- One of four feet of a small toy animal that collapses when its strings go slack.
- Datum: centre of the sole.
- Below: a flat painted surface with a 1.5 mm string hole, countersunk to 3 mm. On the nearest side its flat ends 5 mm from the datum, and its rounded edge 6.6 mm.
- Above: a 12 mm ball, the leg. Its centre is 12.5 mm up and 3.2 mm to one side.
- A 0.5 mm string comes up through the hole and goes on into the ball. Taut, it presses the ball down with about 1.2 N, and the foot must stand still. Slack, the ball must roll off easily, and find its place again when the string tightens.
- Handled and perhaps sucked by children from three years.
- 120,000 a year.

The ball sits 3.2 mm off centre, so it can't rest evenly in a cup. It leans on one side of a rim instead. A 90 degree countersink opens to 4.5 mm at the top of the dome, 6.6 mm above the sole, which puts the ball's centre at 12.5 mm. The contact is 2.25 mm from the axis, well inside the 5 mm of flat below, so the push doesn't tip the foot. The countersink also leads the ball back when the string tightens.

The shape is a 12 mm dome on a cylinder 1 mm high, with a 0.5 mm round at the sole. It stays inside the edge of the surface below. A 1.5 mm bore lets the string slide but keeps the foot close to it.

At 120,000 a year it comes off an automatic lathe, in beech: turned, drilled, countersunk and parted off at the sole, then tumbled and painted.

CAD program (FreeCAD, mm):

```python
"""Foot."""

from math import sqrt

import FreeCAD as App
import Part
from FreeCAD import Vector

HOLE_D = 1.5
FOOT_D, FOOT_RISE, FOOT_EDGE, FOOT_SINK = 12, 1, 0.5, 4.5  # a dome on a short cylinder


def other_side(diagonal, *sides):
    return sqrt(diagonal**2 - sum(side**2 for side in sides))


def sink_for(rim, d):
    """The 90 degree countersink, measured at the top of a ball, that leaves a rim of this size."""
    return rim + d - other_side(d, rim)


dome = Part.makeSphere(FOOT_D / 2, Vector(0, 0, FOOT_RISE), Vector(0, 0, 1), 0, 90, 360)

foot = Part.makeCylinder(FOOT_D / 2, FOOT_RISE)
bottom_edges = [e for e in foot.Edges if e.BoundBox.ZMax < FOOT_RISE / 2]
foot = foot.makeFillet(FOOT_EDGE, bottom_edges)
foot = foot.fuse(dome).removeSplitter()

top = FOOT_RISE + FOOT_D / 2
sink_r = sink_for(FOOT_SINK, FOOT_D) / 2
hole = Part.makeCylinder(HOLE_D / 2, top + 2, Vector(0, 0, -1))
sink = Part.makeCone(0, sink_r, sink_r, Vector(0, 0, top - sink_r))
foot = foot.cut(hole).cut(sink)

result = foot
Part.show(result)
```
